A ball screw's rotating nut must be held above the rim of a robot's cast arm; take the screw's axis and the rim's top as datum, with x along the belt that drives the nut. The nut's bearing has a 48 mm ring that rises 21 mm above a flange 64 mm across and 6 mm thick, the flange's upper face lies 9.5 mm above the rim and has six M4 clearance holes on 56 mm, while the rim has a 75 mm H7 bore 3 mm deep and M4 threads at x 17.5, y ±37.6 and x −31.8, y ±26.7. A pulley turns 3 mm below the rim, a cover's inside wall curves round the nose side at 43.7 mm from the point x −5, y 0, the screw pushes or pulls with up to 450 N, and 1,500 are needed a year.

Screw nut and arm bore must line up, so I turn both seats into one piece of 6061-T6: a 74.96 mm spigot for the rim and a 48 mm bore for the bearing.

The bearing's flange comes up from below through a 66 mm bore and is screwed against the seat. A pull on the screw therefore hangs on six M4 threads, 450 / 6 = 75 N each, in metal 10 mm thick. The spigot is 2 mm deep and stays 1 mm above the pulley. It has a 62 mm gap on the belt's side.

The foot is 90 mm across and 6 mm thick. A full round would touch the cover, so two flats bring it to 84 mm. Above the foot the body is 74 mm across, which leaves 1 mm beside the heads of the foot screws. Flats, gap and holes are milled after turning, and the piece is anodised.

The model, in build123d:

```python
"""Nut pedestal."""

from math import cos, radians, sin
from build123d import *

def polar(radius, angle, centre=(0, 0)):
    return (centre[0] + radius * cos(radians(angle)), centre[1] + radius * sin(radians(angle)))


def bolt_circle(count, d, start=0, centre=(0, 0)):
    return [polar(d / 2, start + 360 * k / count, centre) for k in range(count)]


def both_sides(*points):
    return [(x, side * y) for x, y in points for side in (1, -1)]


CENTRE = [(0, 0)]
FIT = 0.04  # play of a pilot in its H7 bore
EDGE = 0.4  # chamfer of turned edges
CLEAR = {3: 3.4, 4: 4.5, 5: 5.5, 8: 9}
FRAME_HEIGHT = 55
NUT_RING = 48
NUT_FLANGE = 64
NUT_FLANGE_THICK = 6
NUT_CIRCLE = 56
SCREW_NECK = 9
SCREW_BOTTOM = 49.5
NUT_SCREWS = bolt_circle(6, NUT_CIRCLE)
PEDESTAL_PILOT, PEDESTAL_D, PEDESTAL_FLATS, PEDESTAL_FOOT, PEDESTAL_SPIGOT, PEDESTAL_GAP = 75, 90, 84, 6, 2, 62  # the gap in the spigot gives more room above the belt, which passes below the spigot
PEDESTAL_SEAT = SCREW_BOTTOM + SCREW_NECK + NUT_FLANGE_THICK - FRAME_HEIGHT
PEDESTAL_TOP = PEDESTAL_SEAT + 10
PEDESTAL_OUTSIDE = [(PEDESTAL_PILOT - FIT, -PEDESTAL_SPIGOT, 0), (PEDESTAL_D, 0, PEDESTAL_FOOT), (74, PEDESTAL_FOOT, PEDESTAL_TOP)]
PEDESTAL_INSIDE = [(NUT_FLANGE + 2, -PEDESTAL_SPIGOT, PEDESTAL_SEAT), (NUT_RING, PEDESTAL_SEAT, PEDESTAL_TOP)]
PEDESTAL_SCREWS = both_sides(polar(41.5, 65), polar(41.5, 140))
UP = (Align.CENTER, Align.CENTER, Align.MIN)


def rod(d, z0, z1, at=CENTRE, mode=Mode.ADD):
    with Locations(*[(x, y, min(z0, z1)) for x, y in at]):
        Cylinder(d / 2, abs(z1 - z0), align=UP, mode=mode)


def hole(d, z0, z1, at=CENTRE):
    rod(d, z0, z1, at, Mode.SUBTRACT)


def block(length, width, z0, z1, at=CENTRE, mode=Mode.ADD):
    with Locations(*[(x, y, z0) for x, y in at]):
        Box(length, width, z1 - z0, align=UP, mode=mode)


def polygon(points, radius=0):
    with BuildSketch() as outline:
        with BuildLine():
            Polyline(*points, close=True)
        make_face()
        if radius:
            fillet(outline.vertices(), radius)
    return outline.sketch


def contour(steps, way=1):
    """(radius, z) along turned steps (diameter, from, to), their edges chamfered; way is 1 outside and -1 in a bore."""
    points = []
    for k, (d, z0, z1) in enumerate(steps):
        for z, j, inward in ((z0, k - 1, 1), (z1, k + 1, -1)):
            rise = way * (d - steps[j][0]) / 2 if 0 <= j < len(steps) else d
            edge = min(EDGE, (z1 - z0) / 5, rise / 5)
            corner = [(d / 2 - way * edge, z), (d / 2, z + inward * edge)] if rise > 0 else [(d / 2, z)]
            points += corner[::inward]
    return points


def spin(points, mode=Mode.ADD):
    """Revolves (radius, z) points about z."""
    revolve(Plane.XZ * polygon(points), Axis.Z, mode=mode)


def turned(outside, inside=()):
    bore = contour(inside, -1) if inside else [(0, outside[0][1]), (0, outside[-1][2])]
    spin(contour(outside) + bore[::-1])


with BuildPart() as pedestal:
    turned(PEDESTAL_OUTSIDE, PEDESTAL_INSIDE)
    block(2 * PEDESTAL_D, PEDESTAL_FLATS, -PEDESTAL_SPIGOT, PEDESTAL_TOP, mode=Mode.INTERSECT)
    block(PEDESTAL_D / 2, PEDESTAL_GAP, -PEDESTAL_SPIGOT, 0, [(PEDESTAL_D / 4, 0)], Mode.SUBTRACT)
    hole(CLEAR[4], 0, PEDESTAL_FOOT, PEDESTAL_SCREWS)
    hole(4, PEDESTAL_SEAT, PEDESTAL_TOP, NUT_SCREWS)

result = pedestal.part
```
